Two ball bearings carry a drone's rotor on a 12 mm shaft. A piece between their inner rings has to pass the clamping force of the shaft's end screw, so that it doesn't go through the balls.

- Distance between the bearings' facing sides: 21 mm.
- Inner rings: 12 mm bore, 15.84 mm outside. The outer rings, which stand still, begin at 16.4 mm.
- The housing between the bearings is bored 20 mm and stands still. A wave spring of 19.8 mm bore fills its last 1.2 mm before the upper bearing.
- Clamping force: up to 5 kN from an M5 screw.
- It turns with the shaft at up to 4,300 rpm.
- The upper bearing can slide, so small errors of length do no harm; faces out of parallel would bend the shaft.
- 2,000 a year.

The ends may touch only the inner rings, so they are 15.5 mm across, inside the rings' 15.84 mm. With a 12.2 mm bore, which slips over the shaft, each end has 72 mm² of face. At 5 kN that is 70 MPa, which 6061 aluminium carries easily, so steel would only add mass.

Between the ends there is more room. Over 2 mm at each end the outside swells to 19 mm, which stiffens the sleeve and still clears the housing by 0.5 mm all round and the spring by more.

It is turned from bar and faced to its 21 mm length in a collet. That second grip matters more than the exact length, because it makes the faces square to the bore and parallel. Both ends are alike, so it can't go in the wrong way round.

The model, in CadQuery:

```python
"""Bearing spacer."""

import cadquery as cq

SHAFT_D = 12
BEARING_W = 6
BEARING_Z = (48, 75)
TOWER_BORE = 20
SPACER_D = 15.5
SPACER_BORE = SHAFT_D + 0.2
BEARING_SPACER_L = BEARING_Z[1] - BEARING_Z[0] - BEARING_W
BEARING_SPACER_OUTSIDE = [(SPACER_D, 0), (TOWER_BORE - 1, 2), (TOWER_BORE - 1, BEARING_SPACER_L - 2), (SPACER_D, BEARING_SPACER_L)]

spacer = (
    cq.Workplane("XZ")
    .polyline([(d / 2, z) for d, z in [(SPACER_BORE, 0), *BEARING_SPACER_OUTSIDE, (SPACER_BORE, BEARING_SPACER_L)]])
    .close()
    .revolve(360, (0, 0, 0), (0, 1, 0))
)

result = spacer
```
